Two parallel steel plates, each 6 thick, must be held 100.5 apart, face to face. The lower one is a fixed bracket. The upper one carries a roller that stops a robot's drum from lifting. A pair of spacers does it, 124 apart, each on a 9 mm hole in both plates.

- The roller pushes up with 550 N, 67 mm outside the line of the two spacers, so each takes 275 N of pull and 18.4 N m of bending.
- Another roller, 100 in diameter, turns between them. Its axis is 62.8 from each spacer's axis. Leave at least 3 mm.
- The upper plate comes off for service while the lower joint stays put.
- Wet chaff and wash water get here.

Quantity: 600 a year.

The turning roller leaves 62.8 − 50 − 3 = 9.8 mm of radius, so the post can be 19 across at most. I take 16 mm round stainless 304. It leaves 4.8 mm to the roller.

Bending is the main load. With the 8 mm thread taken out of its end, the section is 377 mm³, and 18,400 / 377 gives 49 MPa. The flat end faces pass this moment into the plates, so they must be sawn square.

Each end is tapped M8, 16 deep, for its own screw. That way the upper plate can come off without disturbing the lower joint, which one long bolt through both plates wouldn't allow. But a plain round post gives a spanner no hold, so an upper screw that sticks can turn the post with it and slacken the lower joint. So this one has two flats, 13 across and 12 long, milled at mid-length to hold it by; the bar is solid there, and its 347 mm³ see 53 MPa. A 20 mm screw through a 6 mm plate reaches 14 deep, so it never bottoms. Apart from those flats the post is plain bar, sawn to 100.5, drilled and tapped; no turning is needed.

CAD program (build123d, mm):

```python
"""Keeper post."""

from build123d import *

TRACK_T = 5
TUBE = 40
PLATE = 10
FRAME_Z = 290
FRAME_TOP = FRAME_Z + TUBE / 2
ROLLER_D = 100
ARM_T = 6
ARM_Z = FRAME_TOP + PLATE
CARRY_Z = ARM_Z - 37
TRACK_Z = CARRY_Z + ROLLER_D / 2
KEEPER_GAP = 1.5
HOLD_Z = TRACK_Z + TRACK_T + KEEPER_GAP + ROLLER_D / 2  # a third roller holds the track down when the feed tilts the drum
KEEPER_Z = HOLD_Z + ARM_Z - CARRY_Z
KEEPER_POST_D, KEEPER_POST_TAP, KEEPER_POST_L = 16, 16, KEEPER_Z - ARM_Z - ARM_T
KEEPER_POST_FLATS, KEEPER_POST_FLATS_L = 13, 12  # a spanner holds the post here while its upper screw is undone
UP = (Align.CENTER, Align.CENTER, Align.MIN)
DOWN = (Align.CENTER, Align.CENTER, Align.MAX)


def on_face(z, places, up=True):
    return [Pos(x, y, z) * Rot(0 if up else 180, 0, 0) for x, y in places]


def drills(d, depth, places, point=False):
    """Holes that go down from their places; a blind one for a tap ends in the pilot drill's point."""
    with BuildPart(mode=Mode.PRIVATE) as holes:
        with Locations(*places):
            Cylinder(d / 2, depth, align=DOWN)
            if point:
                Cylinder(0.42 * d, depth + 0.6 * d, align=DOWN)
                with Locations((0, 0, -depth - 0.6 * d)):
                    Cone(0, 0.42 * d, 0.25 * d, align=DOWN)
    return holes.part


d = KEEPER_POST_D
length = KEEPER_POST_L
thread = 8
tap = KEEPER_POST_TAP

with BuildPart(mode=Mode.PRIVATE) as post:
    Cylinder(d / 2, length, align=UP)
    add(drills(thread, tap, on_face(length, [(0, 0)]) + on_face(0, [(0, 0)], False), True), mode=Mode.SUBTRACT)
    with Locations((0, 0, length / 2)):
        with GridLocations(0, KEEPER_POST_FLATS + d, 1, 2):
            Box(d, d, KEEPER_POST_FLATS_L, mode=Mode.SUBTRACT)

result = post.part
```
